- Role: guides the rear of an actuator's rod inside a steel tube, and acts as the upper end stop.
- Datum: its front end, on the axis.
- Tube: 15 mm honed bore.
- Rod's tail: 11.46 mm across, runs through the part and ends at 25 mm.
- Peg: 3.9 mm long along the axis, 2.9 wide, stands radially from the rod at 15 mm. It carries this part along.
- End stop: a steel ring face, 13.4 to 14.4 mm across, meets the front end.
- Load: 90 N into the stop, through the peg.
- Travel 18 mm at 8.3 mm/s, one million strokes, dry, in air from 20 to 50 °C. Air must pass from one end to the other.
- Needed: 1,500 a year.

Running dry on honed steel suits acetal. It is turned, because lands and bore must be coaxial and the play is only 0.1 mm.

Over 30 °C a 14.9 mm land grows about 0.04 mm more than the tube, which that play absorbs. Only the peg holds the part endways, so it can also lengthen freely.

At 23 mm long it tilts little in the bore. It touches only on two 4 mm lands; the waist between them is 14.5 mm. Four slits at each end, 2.5 mm wide and 4.5 deep, cut right through the lands. They let air pass and turn the ends into fingers. The bore opens from 11.5 to 12 mm under the fingers, so they can give inward.

At the stop the peg bears on a 1.5 mm wall: 90/(1.5 × 2.9) = 21 MPa, which acetal carries for a short stall.

CAD program (FreeCAD, mm):

```python
"""Slider."""

import FreeCAD as App
import Part
from FreeCAD import Vector

EDGE = 0.3  # lead-in chamfers
WELD_RECESS = 0.3
TUBE_D = 17
GUIDE_BORE = 15  # H8
RING_L = 5.2
BELLOWS_L = 31
TAIL_D = 11.5
SLIDER_L, SLIDER_AT, SLIDER_PLAY, SLIDER_WAIST_D, LAND_L = 23, 2, 0.1, 14.5, 4  # the peg carries it; both ends are free to grow
FINGER_L, FINGER_BORE, SLIT_W, SLIT_DEPTH = 5, 12, 2.5, 4.5  # the slit lands give way when warm, and pass the air
PEG_X = 53.5
FLAG_D = 4
RING_X = WELD_RECESS
BELLOWS_X = RING_X + RING_L
DISC_X = BELLOWS_X + BELLOWS_L
SLIDER_X = DISC_X + SLIDER_AT


def half_section(*corners):
    """A face to revolve about Z, through (diameter, z) corners."""
    points = [Vector(d / 2, 0, z) for d, z in corners]
    return Part.Face(Part.makePolygon(points + points[:1]))


land_d, taper = GUIDE_BORE - SLIDER_PLAY, (FINGER_BORE - TAIL_D) / 2
outside = [(land_d - 2 * EDGE, 0), (land_d, EDGE), (land_d, LAND_L), (SLIDER_WAIST_D, LAND_L)]
mouth = [(FINGER_BORE, 0), (FINGER_BORE, FINGER_L), (TAIL_D, FINGER_L + taper)]
half = mouth[::-1] + outside
section = half_section(*half, *[(d, SLIDER_L - z) for d, z in half[::-1]])
slider = section.revolve(Vector(0, 0, 0), Vector(0, 0, 1), 360)

cutters = []
for z in (0, SLIDER_L):
    slit = Part.makeBox(TUBE_D, SLIT_W, 2 * SLIT_DEPTH, Vector(-TUBE_D / 2, -SLIT_W / 2, z - SLIT_DEPTH))
    cutters += [slit, slit.rotated(Vector(0, 0, 0), Vector(0, 0, 1), 90)]
cutters.append(Part.makeCylinder(FLAG_D / 2, GUIDE_BORE / 2, Vector(0, 0, PEG_X - SLIDER_X), Vector(0, 1, 0)))
for cutter in cutters:
    slider = slider.cut(cutter)

result = slider.removeSplitter()
Part.show(result)
```
